- Job: hold down the battery of a small wheeled robot and carry a circuit board above it.
- Datum: top of the steel floor, at the battery's middle; x along the robot, y across.
- Battery: 150 (x) × 193 (y) × 66 mm high, 2.6 kg. The side walls hold it in y. A foam pad on top is pressed to 2 mm.
- Floor: four 4.5 mm holes at x ±89.8, y ±32, for M4 screws from below.
- Board: 110 × 76 mm, M3 holes at x ±50, y ±33, its underside 76 mm up.
- Room: other units begin at x ±125 and at y ±52.
- Load: the battery's 26 N if the robot is tipped over; about 4 N along x in braking.
- Dry inside, but cold and prone to condensation.
- 5 a year.

The part must stop the battery in x and upward, and offer a flat top for the board. One strip of 1.5 mm steel DC01, laser cut and bent four times into a hat, does both.

The walls stand 75.3 mm from the middle, which leaves the battery 0.3 mm at each end. The crown's underside is at 68 mm, so the pad is squeezed as asked. A width of 96 mm keeps the strip clear of the units at y ±52.

If the battery hangs on the crown, 26 N at the middle of a 150 mm span gives 975 N mm. The section of 96 × 1.5² / 6 = 36 mm³ then sees 27 MPa, which is low for this steel.

Feet of 22 mm carry pressed-in M4 nuts, so that the screws go in from below with no hand on a nut inside. Pressed stand-offs of 8 mm lift the board to 76 mm. Powder coating keeps off rust, with the seats of the nuts and stand-offs masked.

The part in CadQuery (millimetres):

```python
"""Battery bridge. z counts from the ground: the top of the floor is at z = 116.5."""

import cadquery as cq

CORNERS = ((-1, -1), (1, -1), (-1, 1), (1, 1))   # (end, side): the nose is at -x, the left side at -y
SHEET = 1.5
BEND_R = 1.5
FLOOR_Z = 115
FLOOR_TOP = FLOOR_Z + SHEET
BATTERY, BATTERY_PAD = (150, 193, 66), 2
BRIDGE_W, BRIDGE_FOOT, BRIDGE_SCREW_Y = 96, 22, 32
BRIDGE_TOP, BRIDGE_X = FLOOR_TOP + BATTERY[2] + BATTERY_PAD + SHEET, BATTERY[0] / 2 + 0.3 + SHEET
BRIDGE_SCREWS = [(end * (BRIDGE_X + 13), side * BRIDGE_SCREW_Y) for end, side in CORNERS]
BASE_BOARD_HOLES = (100, 66)


def hat(brim, wall, brim_z, crown_z):
    return [(-brim, brim_z), (-wall, brim_z), (-wall, crown_z), (wall, crown_z), (wall, brim_z), (brim, brim_z)]


BRIM = BRIDGE_X + BRIDGE_FOOT
UPPER = hat(BRIM, BRIDGE_X, FLOOR_TOP + SHEET, BRIDGE_TOP)
LOWER = hat(BRIM, BRIDGE_X - SHEET, FLOOR_TOP, BRIDGE_TOP - SHEET)

bridge = cq.Workplane("XZ").polyline(UPPER + LOWER[::-1]).close().extrude(BRIDGE_W / 2, both=True)

# Bends: BEND_R on the inside, one sheet more on the outside
for x, z, radius in (
    (BRIDGE_X - SHEET, FLOOR_TOP, BEND_R + SHEET),
    (BRIDGE_X, FLOOR_TOP + SHEET, BEND_R),
    (BRIDGE_X, BRIDGE_TOP, BEND_R + SHEET),
    (BRIDGE_X - SHEET, BRIDGE_TOP - SHEET, BEND_R),
):
    for end in (-1, 1):
        bridge = bridge.edges(cq.selectors.NearestToPointSelector((end * x, 0, z))).fillet(radius)

# Screw holes in the feet, base board holes in the top
bridge = (
    bridge
    .copyWorkplane(cq.Workplane("XY", origin=(0, 0, FLOOR_TOP + SHEET)))
    .pushPoints(BRIDGE_SCREWS)
    .circle(5.4 / 2)
    .cutBlind(-SHEET)
    .copyWorkplane(cq.Workplane("XY", origin=(0, 0, BRIDGE_TOP)))
    .rarray(*BASE_BOARD_HOLES, 2, 2)
    .circle(4.2 / 2)
    .cutBlind(-SHEET)
)

result = bridge
```
